Red and green lamps on a motor controller's board tell a drone's crew which way it faces and whether it is armed. They shine up through a slot in the controller's metal case, and this part covers the slot and spreads the light.

- Datum: the middle of the slot, on the case's outer surface. The slot is 6 x 44 mm.
- It lies in a flat shelf 11 mm wide and 72 mm long.
- Along one long side the case steps up 15 mm, with a rib behind the step that reaches 18 mm. Stay below the rib.
- The light must show from the open side, from both ends and from above, without bright dots.
- The joint keeps out a wash hose.
- Full sun, pesticide, knocks in transport.
- Needed: 8,000 a year.

A flat pane over the slot would be hidden by the step, so the lens has to stand up out of the shelf. I make it a hollow hood, 10.6 mm wide, 70 mm long and 17 mm high. That puts its roof above the 15 mm step, where it can be seen, and 1 mm under the rib, which takes the knocks.

Walls and roof are 2 mm. The inside starts 6.6 mm wide, so it just clears the slot, and the wall's foot becomes a 2 mm rim all round for the adhesive that seals it. The upper edge has a 2 mm radius, which keeps the wall even round the corner.

The lens is a UV-stabilised clear polyamide (PA PACM12). Polycarbonate is clear and survives a blow, but the plain grade fails the brief on two counts: full sun yellows it and makes it brittle, and the solvents in many pesticides crack it where it is under stress. The polyamide is tough too and withstands both far better. The lens is moulded with 1° of draft inside and out, and the core is frosted, so the inner face scatters the light while the outside stays smooth to wash.

The part in build123d (millimetres):

```python
"""Light lens, of UV-stabilised clear polyamide (PA PACM12). A frosted hood on the case's shelf, over the board's red and green lamps.
The middle of the slot, on the case's outer surface, lies at (-92, 0, 23); z points up, and the case's step is on the +x side."""

from math import radians, sin, tan
from build123d import *

DRAFT = 1  # on moulded and cast walls
ADD = Mode.ADD
CUT = Mode.SUBTRACT
XY = Plane.XY


def bends(corners, r=0, closed=True):
    """Lines and arcs through corners (x, y) or (x, y, radius)."""
    spots, count, arcs = [Vector(*c[:2]) for c in corners], len(corners), []
    for k, here in enumerate(spots):
        radius = corners[k][2] if len(corners[k]) > 2 else r
        if not radius or not closed and k in (0, count - 1):
            arcs.append((here, None, here))
            continue
        back, on = (spots[k - 1] - here).normalized(), (spots[(k + 1) % count] - here).normalized()
        half = radians(back.get_angle(on)) / 2
        reach = radius / tan(half)
        arcs.append((here + back * reach, here + (back + on).normalized() * (radius / sin(half) - radius), here + on * reach))
    edges = []
    for k, (start, middle, end) in enumerate(arcs):
        if middle is not None:
            edges.append(Edge.make_three_point_arc(start, middle, end))
        if (closed or k < count - 1) and (arcs[(k + 1) % count][0] - end).length > 1e-4:
            edges.append(Edge.make_line(end, arcs[(k + 1) % count][0]))
    return Wire(edges)


def outline(corners, r=0):
    return Face(bends(corners, r))


def oblong(w, h, r=0, at=(0, 0)):
    return outline([(at[0] + x * w / 2, at[1] + y * h / 2) for x, y in ((1, -1), (1, 1), (-1, 1), (-1, -1))], r)


def prism(sketch, start, end, plane=XY, draft=0):
    """The sketch drawn from start to end along the plane's normal; with draft it narrows on the way."""
    face = plane.offset(start) * (outline(sketch) if isinstance(sketch, list) else sketch)
    run = plane.z_dir * (end - start)
    face = face if face.normal_at().dot(run) > 0 else -face
    solid = Solid.extrude(face, run)
    walls = [f for f in solid.faces() if abs(f.normal_at().dot(plane.z_dir)) < 0.5]
    return solid.draft(walls, Plane(face.center(), z_dir=run), draft) if draft else solid


def pad(sketch, start, end, plane=XY, draft=0, mode=ADD):
    add(prism(sketch, start, end, plane, draft), mode=mode)


def pocket(sketch, start, end, plane=XY, draft=0):
    pad(sketch, start, end, plane, draft, CUT)


ESC_TOP = 42
LIGHT_SHELF = 23
LIGHT_X = -92

with BuildPart() as p:
    pad(oblong(10.6, 70, 3, (LIGHT_X, 0)), LIGHT_SHELF, ESC_TOP - 2, draft=DRAFT)
    fillet(p.faces().sort_by(Axis.Z)[-1].edges(), 2)
    pocket(oblong(6.6, 66, 1, (LIGHT_X, 0)), LIGHT_SHELF, ESC_TOP - 4, draft=DRAFT)

result = p.part
```
